A robot's first joint turns this housing, which holds that joint's drive and carries the second joint at right angles. From the output end, z = 0: a lip seal Ø195 × 8 sits in the mouth, and a gear unit Ø190 seats at z = 58 with fourteen M8 screws on Ø174. The Ø158 motor behind it goes in from the same end. Toward +y, at z = 118, the second joint's Ø184 spigot enters 24 mm deep from y = 148, with twenty-four radial M6 threads 9 mm in and a Ø6 dowel at 85 mm radius. A Ø208 rubber band covers these screws from y = 120 to 147.5, and the second joint's cables come in through the branch. A Ø190 plate giving off 25 W lies at z = 218.5, on M6 screws at 88 mm radius: directly at 68° and 112°, on 60 mm posts at 210° and 330°. A Ø208 cover closes the end on a plane tilted 25° through z = 183, high toward +y. Loads reach 1600 N m; IP54; 60 a year.

Two crossing barrels with a wide room inside suit a cored sand casting in A356. Cut from solid, most of the billet would become chips.

The skin is Ø208, which leaves 9 mm round the gear bore, or 7 mm where the cable way through the branch passes it, and the cored walls are 8 mm. The crotches are quarter-round blends, from 116 mm radius at the sides down to 12 mm in the middle, so the load turns the corner without a sharp notch. A ring 30 mm thick behind the gear's seat holds M8 threads with 16 mm of engagement without breaking through. Its Ø159 bore lets the motor pass.

The branch ends in a Ø204 sleeve with an H7 bore and countersunk radial holes. If only the 47% of its circumference between the countersinks carries 1600 N m, the stress is about 12 MPa.

Four lugs are cast into the wall for the plate. The two that touch it are 26 mm wide, because they take its heat into the casting.

The model, in CadQuery:

```python
"""Base housing."""

import math
import cadquery as cq

SHOULDER_BAND = 28
SEAM_GAP = 0.5  # between a turning housing and the sleeve and band of its neighbour
EDGE_BREAK = 0.4  # on every cut edge that a hand meets; drawn on rims and holes, and left to the programs on free-form outlines
DOWEL_PLAY = 0.1  # round a dowel's free end: the spigot centres a link, and the dowel only clocks it
CORE_FILLET = 3
HEAD_SINK = 0.4
LUG_STOCK, SEAT_LUG_W, SINK_SCREW = 1.5, 26, (6, 16)
PITCH = {2.5: 0.45, 3: 0.5, 4: 0.7, 5: 0.8, 6: 1, 8: 1.25, 10: 1.5, 14: 2}
CLEARANCE = {3: 3.4, 4: 4.5, 5: 5.5, 6: 6.6, 8: 9, 10: 11, 14: 15.5}
SUNK_HEAD = {3: (6.72, 2), 4: (8.96, 2.5), 5: (11.2, 3), 6: (13.44, 4)}  # ISO 10642: head, key


class Joint:
    """One size of joint. The places along its axis follow from the lengths of its parts."""

    od, wall, length = 208, 8, 250
    branch_z, branch, blend, branch_rim = 118, 120, 116, 22
    slant, slant_z = 25, 183
    deck_z, sink_d = 218.5, 190
    lugs, lug_r, lug_m = [(68, 0), (112, 0), (210, 60), (330, 60)], 88, SINK_SCREW[0]
    sleeve_d, spigot_d, spigot, throat_d = 204, 184, 24, 156
    seam_z, seam_screw, seam_screws = -9, (6, 20), 24
    dowel, dowel_r = (6, 16), 85
    lip_seal = (175, 195, 8)
    gear_d, gear_flange, gear_seat, ring = 190, 39, 58, 30
    gear_pcd, gear_screw, gear_screws = 174, (8, 55), 14
    motor_d = 158
    ring_end = gear_seat + ring
    shoulder_bore = motor_d + 1


LARGE = Joint()


def polar(r, angle):
    return r * math.cos(math.radians(angle)), r * math.sin(math.radians(angle))


def turned(profile):
    """A turned section, given as (diameter, z)."""
    return cq.Workplane("XZ").polyline([(d / 2, z) for d, z in profile]).close().revolve(360, (0, 0, 0), (0, 1, 0))


def ring(bore, outside, z0, z1):
    return turned([(bore, z0), (outside, z0), (outside, z1), (bore, z1)])


def placed(tool, places):
    return cq.Workplane("XY").newObject([tool.val().moved(place) for place in places])


def radial(d, z, angle):
    """A place on a round face, with its +z pointing outward."""
    return cq.Location((0, 0, 0), (0, 0, 1), angle) * cq.Location((d / 2, 0, z), (0, 1, 0), 90)


def tap_depths(m, engaged):
    """Depth of the thread and of its drilled hole for a screw that goes in so far."""
    thread = math.ceil(2 * (engaged + 1.6 * PITCH[m])) / 2
    return thread, thread + math.ceil(4 * PITCH[m]) / 2


def tap_drill(m):
    return round(m - PITCH[m] + 0.001, 1)


def drilled(d, depth):
    return turned([(0, 1), (d, 1), (d, -depth), (0, -depth - 0.3 * d)])


def tapped(m, engaged):
    thread, hole = tap_depths(m, engaged)
    return turned([(0, 1), (m, 1), (m, -thread), (tap_drill(m), -thread), (tap_drill(m), -hole), (0, -hole - 0.3 * tap_drill(m))])


def through(d, depth):
    return ring(0, d, -depth - 0.5, 0.5)


def broken_rim(d):
    """Takes the lower outer edge off a round face at z = 0."""
    return turned([(d - 2 * EDGE_BREAK - 0.4, -0.2), (d + 0.4, -0.2), (d + 0.4, EDGE_BREAK + 0.2)])


def sunk_mouth(m):
    return SUNK_HEAD[m][0] + 2 * HEAD_SINK


def countersunk(m, depth):
    mouth = sunk_mouth(m)
    return turned([(0, 0.2), (mouth + 0.4, 0.2), (CLEARANCE[m], (CLEARANCE[m] - mouth) / 2), (CLEARANCE[m], -depth - 1), (0, -depth - 1)])


def dowel_hole(j):
    return drilled(j.dowel[0] + DOWEL_PLAY, j.dowel[1] / 2 + 1)


def seam_places(j, d):
    """The ring of radial screws in a seam, at diameter d."""
    return [radial(d, j.seam_z, 360 * (k + 0.5) / j.seam_screws) for k in range(j.seam_screws)]


def sleeve(j, band):
    """The socket of a link for an output flange: H7 bore with a shoulder and countersunk radial holes under the band."""
    return (
        ring(j.throat_d, j.sleeve_d, -band, -SEAM_GAP)
        .faces(">Z").edges(cq.selectors.RadiusNthSelector(-1)).chamfer(0.3)
        .cut(turned([(0, -j.spigot), (j.spigot_d, -j.spigot), (j.spigot_d, -SEAM_GAP - 0.5), (j.spigot_d + 2, 0), (0, 0)]))
        .cut(placed(countersunk(j.seam_screw[0], (j.sleeve_d - j.spigot_d) / 2), seam_places(j, j.sleeve_d)))
    )


def branch_frame(j, beyond=0):
    """The frame on a housing's branch, with z pointing out of it."""
    return cq.Location((0, j.branch + beyond, j.branch_z), (1, 0, 0), -90)


def tee(r, blend, z0, z1, zb, reach):
    """A barrel along z with a branch of the same radius along +y at zb. The crotches are quarter tori that run out `blend` from both axes."""
    low, high, sag = zb - blend, zb + blend, blend * (1 - math.sqrt(0.5))

    def half_circle(z, start):
        return cq.Edge.makeCircle(r, cq.Vector(0, 0, z), cq.Vector(0, 0, 1), start, start + 180)

    def front(z):
        return half_circle(z, 0)

    def back(z):
        return half_circle(z, 180)

    def mouth(y, way):
        return half_circle(0, 90 + 90 * way).moved(cq.Location((0, y, zb), (1, 0, 0), -90))

    def crotch(x, way):
        return cq.Edge.makeThreePointArc(
            cq.Vector(x, 0, zb + way * blend), cq.Vector(x, sag, zb + way * sag), cq.Vector(x, blend, zb)
        )

    def flat(*edges):
        return cq.Face.makeFromWires(cq.Wire.assembleEdges(edges))

    def half_disc(edge):
        return flat(edge, cq.Edge.makeLine(edge.endPoint(), edge.startPoint()))

    def half_pipe(edge, way):
        solid = cq.Solid.extrudeLinear(half_disc(edge), cq.Vector(*way))
        return cq.Workplane(obj=solid).faces("%CYLINDER").val()

    def half_bend(z, way):
        solid = cq.Solid.revolve(half_disc(front(z)), 90, cq.Vector(0, blend, z), cq.Vector(way, blend, z))
        return cq.Workplane(obj=solid).faces("%TORUS").val()

    # the barrel up to the branch, and its whole back
    faces = [flat(front(z0), back(z0)), half_pipe(back(z0), (0, 0, z1 - z0)), half_pipe(front(z0), (0, 0, low - z0))]
    # the lower crotch and the branch
    faces.append(half_bend(low, -1))
    faces += [half_pipe(mouth(blend, way), (0, reach - blend, 0)) for way in (1, -1)]
    faces.append(flat(mouth(reach, 1), mouth(reach, -1)))
    # the upper crotch and the barrel above it
    faces += [half_bend(high, 1), half_pipe(front(high), (0, 0, z1 - high)), flat(front(z1), back(z1))]
    # the flats between the crotches
    for x in (r, -r):
        faces.append(flat(crotch(x, -1), crotch(x, 1), cq.Edge.makeLine(cq.Vector(x, 0, high), cq.Vector(x, 0, low))))
    return cq.Workplane(obj=cq.Solid.makeSolid(cq.Shell.makeShell(faces)).fix())


def lug_places(j, posts=(False, True)):
    """The machined seats of the lugs without and with posts."""
    return [cq.Location((*polar(j.lug_r, angle), j.deck_z - post), (0, 0, 1), angle) for angle, post in j.lugs if bool(post) in posts]


def lug_sizes(j):
    """Radius of a lug's nose, its thickness, and the spot face under a post."""
    return j.lug_m + 1, 2 * j.lug_m + 2, 2 * j.lug_m + 3


def lug(j, width=0):
    """As cast; it runs out into the wall."""
    nose, thickness, _ = lug_sizes(j)
    base = cq.Workplane("XY", origin=(j.od / 6 - nose, 0, -thickness))
    if width:
        return base.rect(j.od / 3, width).extrude(thickness + LUG_STOCK).edges("|Z").fillet(nose)
    return base.slot2D(j.od / 3, 2 * nose).extrude(thickness + LUG_STOCK)


def housing_room(j, throat_d, past=1):
    """The cored room of a T housing: all behind the gear's seat ring, and the cable way through the branch."""
    way = placed(ring(0, throat_d, -j.branch + 20, past), [branch_frame(j)]).cut(ring(0, j.od - 4, 0, j.ring_end))
    behind_ring = (
        cq.Workplane("XY", origin=(0, j.branch - j.branch_rim - j.od, j.ring_end))
        .box(j.od, j.od, j.length, centered=(True, False, False))
    )
    return (
        tee(j.od / 2 - j.wall, j.blend, 0, j.length + 10, j.branch_z, j.branch)
        .intersect(behind_ring)
        .faces("<Z or >Y").edges().fillet(CORE_FILLET)
        .union(way)
        .cut(placed(lug(j, SEAT_LUG_W), lug_places(j, [False])))
        .cut(placed(lug(j), lug_places(j, [True])))
    )


def gear_bore(j):
    """Seats of the lip seal and the gear (H7), the shoulder, and the way for the motor."""
    _, seal_d, seal_t = j.lip_seal
    return [(seal_d + 3, -1), (seal_d, 0.5), (seal_d, seal_t + 0.5), (j.gear_d + 1, seal_t + 0.5), (j.gear_d, seal_t + 1), (j.gear_d, j.gear_seat),
            (j.shoulder_bore + 1, j.gear_seat), (j.shoulder_bore, j.gear_seat + 0.5), (j.shoulder_bore, j.ring_end + 1)]


def gear_places(j, z):
    """Places on the gear's bolt circle, with +z pointing down out of the hole."""
    return [cq.Location((*polar(j.gear_pcd / 2, 360 * (k + 0.5) / j.gear_screws), z), (1, 0, 0), 180) for k in range(j.gear_screws)]


def gear_engaged(j):
    return j.gear_screw[1] - j.gear_flange


def housing(j, throat_d):
    _, thickness, spot = lug_sizes(j)
    slant = math.radians(j.slant)
    slant_plane = cq.Plane(origin=(0, 0, j.slant_z), xDir=(1, 0, 0), normal=(0, -math.sin(slant), math.cos(slant)))
    return (
        tee(j.od / 2, j.blend, 0, j.length, j.branch_z, j.branch)
        .cut(cq.Workplane(slant_plane).rect(4 * j.od, 4 * j.od).extrude(j.length))
        .cut(housing_room(j, throat_d))
        .cut(turned([(0, -1), *gear_bore(j), (0, j.ring_end + 1)]))
        .cut(broken_rim(j.od))
        .cut(placed(tapped(j.gear_screw[0], gear_engaged(j)), gear_places(j, j.gear_seat)))
        .cut(placed(ring(0, spot, 0, LUG_STOCK + 1), lug_places(j, [True])))
        .cut(placed(through(j.lug_m, thickness), lug_places(j)))
        .cut(ring(0, j.sink_d + 1, j.deck_z, j.length))
    )


socket = branch_frame(LARGE, SHOULDER_BAND)
result = (
    housing(LARGE, LARGE.throat_d)
    .union(placed(sleeve(LARGE, SHOULDER_BAND), [socket]))
    .cut(placed(dowel_hole(LARGE), [socket * cq.Location((LARGE.dowel_r, 0, -LARGE.spigot))]))
)
```
